Design the lower leg of a 100 g walking toy, the piece that carries the foot. Datum: knee axis at (0, 0), x to the rear, y up, z = 0 at the middle plane.

- **Knee, and rear knee at (24.9, 2.2):** cross pins with 3.6 mm ends, held fast. Links turn beside the knee from z = ±1.45 outward, and beside the rear knee from z = −1.45 outward, within 5.2 mm of each axis.
- **(1.5, −24.7):** a 4.4 mm cross tube, held fast, enters from +z or, on the other leg, from −z.
- **Ankle:** the foot rolls sideways about a line along x at y = −29.9. Two 1.5 mm steel pins, fast in the foot, point inward and end at x = −15.0 and 5.5. The foot's walls are at −20.1 and 10.7.

The whole weight may rest on the toe tip, 40 mm ahead of the knee. If the foot is held, its tilting strut adds 16 N up or down at x = −14.5. Ankle play should be small. 100,000 a year.

A triangle suits three fixed points, so a 4 mm round shin, a top bar and a rear stay join two knee eyes and a toe block. The eyes are 2.6 mm thick, and the shin is cut back around the knee to clear the turning links. Ribbed seats grip the cross pins. ABS takes these presses well, and moulding suits the shape.

For the ankle I put a 5 mm barrel under the toe block, from x = −19.9 to 10.45. This spreads the pins widely and keeps the foot from twisting. Slides form a 1.65 mm bore in each end, 5.5 mm deep, so the pins have 0.15 mm of play and do not bottom.

One place to watch is where barrel meets block: a neck about 3.8 mm wide and 5 mm long. A held foot bends it by 16 × 15.7 + 1 × 41 = 290 N·mm, or about 18 MPa, under half the yield of ABS but still to be tested.

The barrel itself sets the thickness. The front pin then bears on it with about 16 N, 15 mm ahead of the block, and bends it by 240 N·mm. That would put 38 MPa in a 4 mm round, and the neck's 290 N·mm would put 30 MPa in its neck, which would be only 2.3 mm wide. ABS yields at about 40 MPa, so the barrel is 5 mm thick and bears about 20 MPa. The corner at the block is sharp and raises this locally, so the test of the held foot must cover it too.

The toe block takes the tube from either side, so one moulding serves both legs.

The part in CadQuery (millimetres):

```python
"""Inner shin."""

from math import cos, radians, sin
import cadquery as cq

DRAFT = 0.6
EDGE = 0.4  # rounding of eyes and bosses
RUN = 0.2  # play of a screw; its hole in the toe block stays empty in this piece
CLOSE_RUN = 0.15  # play of the steel pins in the ankle
LEAD = 0.3
GRIP = 0.05  # interference of a plain seat
RIB, CRUSH = 0.5, 0.07  # width and interference of the ribs that crush in a pressed joint
GAP = 0.15  # end play between neighbours
SCREW_D = 2
SPAN, SPAN_ANGLE = 25, 5  # knee to rear knee
KNEE_HEIGHT = 38.5
TOE = cq.Vector(1.5, -24.7, 0)
LINK = 2.6  # thickness of an eye
BIG_EYE_D = 10.4
SPIGOT_D = 3.6
TOE_BLOCK, TOE_TUBE_D = 8, 4.4
TOE_WEB = 1.4
FOOT_ANKLE, ANKLE_D, ANKLE_BORE = 8.3, 5, 5.5  # a held foot would bend a 4 mm barrel almost to yield
CANT = 2
FOOT_IN = -7.8  # inner edge of the foot, across from the ankle line: the canted foot stands on it
FOOT_HEEL = 12.5
FOOT_WALL, FRONT_WALL_Y = 1.9, -21
PIN_D = 1.5


def polar(length, angle):
    return cq.Vector(length * cos(radians(angle)), length * sin(radians(angle)), 0)


O = cq.Vector(0, 0, 0)
CORNER = polar(SPAN, SPAN_ANGLE)
ANKLE_HEIGHT = FOOT_ANKLE * cos(radians(CANT)) - FOOT_IN * sin(radians(CANT))
HEEL_WALL_Y = FOOT_HEEL - FOOT_WALL / 2
ANKLE_ENDS = (FRONT_WALL_Y + FOOT_WALL / 2 + GAP, HEEL_WALL_Y - FOOT_WALL / 2 - GAP)


def cut_ribbed_bore(body, at, d, thick):
    """The pressed seat of a round of diameter d: a moulded knurl, whose ribs crush as it goes in."""
    plane = cq.Workplane(origin=(at.x, at.y, -thick / 2))
    ribs = plane.polarArray(d / 2, 0, 360, 2 * round(d)).rect(RIB, RIB).extrude(thick)
    core = plane.circle((d - CRUSH) / 2).extrude(thick)
    seat = plane.circle((d + 2 * GRIP) / 2).extrude(thick).cut(ribs).union(core)
    body = body.cut(seat)
    r = (d - CRUSH) / 2
    for way in (-1, 1):
        mouth = cq.Solid.makeCone(
            r + LEAD, r, LEAD, cq.Vector(at.x, at.y, way * thick / 2), cq.Vector(0, 0, -way)
        )
        body = body.cut(cq.Workplane(obj=mouth))
    return body


def eye(at, d, thick):
    """A disc whose edge is rounded on both faces."""
    return cq.Workplane(origin=at.toTuple()).cylinder(thick, d / 2).edges("%CIRCLE").fillet(EDGE)


def bar(a, b, wide, thick):
    """A bar of oval section from a to b."""
    plane = cq.Plane(a, (b - a).cross(cq.Vector(0, 0, 1)), b - a)
    return cq.Workplane(plane).ellipse(wide / 2, thick / 2).extrude((b - a).Length)


def lower_triangle():
    """Shin, rear stay and top bar, with the knee eyes and the toe block."""
    half = TOE_BLOCK / 2
    body = cq.Workplane("XZ").circle(4 / 2).extrude(-TOE.y)
    clearance = (
        cq.Workplane()
        .workplane(offset=LINK / 2)
        .circle((BIG_EYE_D + 0.8) / 2)
        .extrude(half - LINK / 2)
    )
    body = body.cut(clearance).cut(clearance.mirror("XY"))
    body = body.union(bar(O, CORNER, 4.6, LINK - 0.1))
    body = body.union(bar(CORNER, TOE + cq.Vector(1, 0, 0), 2.9, LINK - 0.1))
    for at in (O, CORNER):
        body = body.union(eye(at, BIG_EYE_D, LINK))
        body = cut_ribbed_bore(body, at, SPIGOT_D, LINK)

    block = (
        cq.Sketch()
        .polygon([
            (-half - 0.6, -half + 0.4),
            (half, -half + 0.4),
            (half, half - 1),
            (0, half + 0.6),
            (-half - 0.6, half - 1.4),
            (-half - 0.6, -half + 0.4),
        ])
        .vertices("not <Y")
        .fillet(3.2)
        .reset()
        .vertices("<Y")
        .fillet(1.8)
        .reset()
    )
    boss = (
        cq.Workplane(origin=TOE.toTuple())
        .placeSketch(block)
        .extrude(half, taper=DRAFT)
        .faces(">Z")
        .edges()
        .fillet(EDGE)
    )
    body = body.union(boss).union(boss.mirror("XY"))

    tube_d = TOE_TUBE_D - GRIP
    for side in (">Z", "<Z"):
        body = (
            body.faces(side)
            .workplane(origin=TOE.toTuple())
            .cskHole(tube_d, tube_d + 2 * LEAD, 90, depth=half - TOE_WEB / 2)
        )
    return body.faces(">Z").workplane(origin=TOE.toTuple()).hole(SCREW_D + RUN)


y = ANKLE_HEIGHT - KNEE_HEIGHT
pin_hole_d = PIN_D + CLOSE_RUN
ankle = (
    cq.Workplane("YZ", origin=(ANKLE_ENDS[0], y, 0))
    .circle(ANKLE_D / 2)
    .extrude(ANKLE_ENDS[1] - ANKLE_ENDS[0])
    .edges("%CIRCLE")
    .chamfer(0.3)
)
for end in ("<X", ">X"):
    ankle = (
        ankle.faces(end)
        .workplane(origin=(0, y, 0))
        .cskHole(pin_hole_d, pin_hole_d + 2 * LEAD, 90, depth=ANKLE_BORE)  # ankle pins
    )

result = lower_triangle().union(ankle)
```
